Background: a four-pole, 50 Hz induction motor of 1.5 kW needs the iron part of its rotor. An aluminium cage will be cast through it.

Requirements:
- Stator: bore 80 mm, 36 slots, stack 125 mm long. Air gap between 0.25 and 0.4 mm.
- Shaft seat: 30.01 mm in diameter, 125 mm long. Its ground lands only centre the core; two straight knurls between them, each 16 mm wide and 0.06 mm proud, bite into the plain bore and drive it.
- The cage's end rings reach from 42 mm diameter to the core's outside; all its bars must end in them.
- Torque 10 N m at 1,435 rpm, 20 N m at starting, without cogging or sticking at standstill.
- The bars must not crack where they join the rings.
- The rotor runs in oil mist up to about 130 °C.
- Quantity: 3,000 a year.

Alternating flux calls for thin sheets, so the core is stamped from 0.5 mm M400-50A and interlocked in the die. It is 79.4 mm in diameter, which leaves a 0.3 mm gap, and 125 mm long like the stator.

I choose 28 slots against the stator's 36, so that only a few teeth ever face each other squarely. The stack is also twisted by 10°, one stator slot, which evens out the pull at standstill.

Each slot is pear-shaped, from 24.9 to 38.6 mm radius, and wider outside. The teeth between them stay nearly even, 3.6 mm at the foot and 4.0 mm at the top, and each bar has about 44 mm² of section. A neck 1.2 mm wide opens each slot to the gap. The feet lie well outside the end ring's 21 mm inner radius.

At both ends the slots' edges are rounded by 0.5 mm, so each bar flows into its ring with a fillet rather than a sharp notch.

The part in build123d (millimetres):

```python
"""Rotor core."""

import math
from functools import cache
from build123d import *

STATOR_BORE = 80
STACK_L = 125
AIR_GAP = 0.3
LAMINATION_T = 0.5
ROTOR_D = STATOR_BORE - 2 * AIR_GAP
ROTOR_BORE = 30
BARS, SKEW, BAR_NECK = 28, 10, 1.2
END_PACKET, BAR_ROOT_R = 2 * LAMINATION_T, 0.5  # the outermost sheets' slot edges are coined, so that each bar runs into its ring with a fillet
BAR_TOP, BAR_FOOT = (36.5, 2.1), (26, 1.1)  # distance from the axis and radius of a bar's two round ends
UP = (Align.CENTER, Align.CENTER, Align.MIN)


def polar(radius, degrees):
    return radius * math.cos(math.radians(degrees)), radius * math.sin(math.radians(degrees))


def bore(diameter, start, end, at=(0, 0)):
    """Takes a round hole along Z out of the piece that is being built."""
    with Locations((*at, min(start, end))):
        Cylinder(diameter / 2, abs(end - start), align=UP, mode=Mode.SUBTRACT)


def twisted(face, length, degrees):
    return Solid.extrude_linear_with_rotation(face, (0, 0, 0), (0, 0, length), degrees)


def pear(near, far, plane=Plane.XY):
    """Two circles on X, each (place, radius), and the tangents between them."""
    lean = math.degrees(math.acos((near[1] - far[1]) / (far[0] - near[0])))
    a, b, c, d = (Vector(place, 0) + Vector(polar(radius, side * lean)) for (place, radius), side in ((near, -1), (far, -1), (far, 1), (near, 1)))
    with BuildSketch(plane) as shape:
        with BuildLine():
            Line(a, b)
            ThreePointArc(b, (far[0] + far[1], 0), c)
            Line(c, d)
            ThreePointArc(d, (near[0] - near[1], 0), a)
        make_face()
    return shape.sketch


def bars_outline(diameter):
    """All the rotor's slots, each with a narrow neck to the air gap."""
    with BuildSketch() as bars:
        with PolarLocations(0, BARS):
            add(pear(BAR_FOOT, BAR_TOP))
        with PolarLocations(ROTOR_D / 2, BARS):
            Rectangle(2 * BAR_TOP[1], BAR_NECK)
        Circle(diameter / 2, mode=Mode.INTERSECT)
    return bars.sketch


def rotor_lamination(diameter):
    with BuildSketch() as lamination:
        Circle(diameter / 2)
        add(bars_outline(diameter), mode=Mode.SUBTRACT)
    return lamination.face()


@cache
def rotor_end_packet(diameter):
    """The sheets at an end of the core, whose face lies on z = 0."""
    with BuildPart() as packet:
        extrude(rotor_lamination(diameter), END_PACKET, dir=(0, 0, 1))
        fillet(packet.faces().sort_by(Axis.Z)[0].edges().filter_by(lambda edge: edge.center().length < ROTOR_D / 2 - AIR_GAP), BAR_ROOT_R)
    return packet.part


def skewed(section):
    """That section from end packet to end packet."""
    return Pos(Z=END_PACKET) * twisted(section, STACK_L - 2 * END_PACKET, SKEW)


def core_ends():
    return Locations(Pos(), Pos(Z=STACK_L) * Rot(Z=SKEW) * Rot(X=180))


diameter = ROTOR_D
hole = ROTOR_BORE

packet = rotor_end_packet(diameter)
with BuildPart() as core:
    add(skewed(rotor_lamination(diameter)))
    with core_ends():
        add(packet)
    bore(hole, 0, STACK_L)

result = core.part
```
